- Seals the rear cover of a motor's wiring room to IP54, against dust, ink mist and oily wash-up fluid.
- The cap's face runs from a 51 bore, chamfered 0.5, to 75 outside; at the top it is cut flat at 36 from the axis.
- In that face are four open counterbores, 7.9 across at the mouth, on a 61 circle at 60°, 150°, 240° and 330°. They lead into the motor and must be closed too.
- Four M3 screws on a 62 circle, at 30°, 120°, 210° and 300°, draw the cover down. No metal stop limits them.
- The cover's spigot, 50.96 across, passes through the middle.
- Renewed at repairs; 300 a year for new units.

A ring inside the screws would seal the room but leave the four counterbores open to the motor. So the gasket covers the whole face, 51.4 to 74.6 across. It bridges each counterbore with about 0.5 mm of land on the inside and 2.8 mm on the outside. The inner land is the narrow one, but a leak there only joins two closed rooms.

NBR withstands oil and ink. The sheet is 0.5 thick and gives about 0.1 mm under the screws, a squeeze of 20%. Thin sheet also limits how far the rubber can creep out, as nothing else stops the cover.

The middle clears the spigot by 0.2 mm all round, so it drops on without being pinched. The screws pass through 3.4 holes and locate it. Over the cap's flat it overhangs by 1.3 mm, which does no harm. One stroke of a steel-rule die cuts everything.

CAD program (FreeCAD, mm):

```python
"""Cover gasket. It covers the whole face, so that it also closes the motor screws' holes."""

from math import cos, radians, sin
import FreeCAD as App
import Part
from FreeCAD import Vector

CLEARANCE = {2.5: 2.9, 3: 3.4, 4: 4.5, 6: 6.6, 10: 11}
MOTOR_D = 75
GASKET_T = 0.5
GASKET_PLAY = 0.4
COVER_CIRCLE = 62
COVER_ANGLE = 30
TERMINAL_ROOM_D = 51


def around(circle, count, start=0):
    """Points evenly spaced on a pitch circle."""
    return [(circle / 2 * cos(radians(start + k * 360 / count)), circle / 2 * sin(radians(start + k * 360 / count))) for k in range(count)]


COVER_HOLES = around(COVER_CIRCLE, 4, COVER_ANGLE)

gasket = Part.makeCylinder((MOTOR_D - GASKET_PLAY) / 2, GASKET_T)
gasket = gasket.cut(Part.makeCylinder((TERMINAL_ROOM_D + GASKET_PLAY) / 2, GASKET_T))
for x, y in COVER_HOLES:
    gasket = gasket.cut(Part.makeCylinder(CLEARANCE[3] / 2, GASKET_T, Vector(x, y, 0)))

result = gasket
Part.show(result)
```
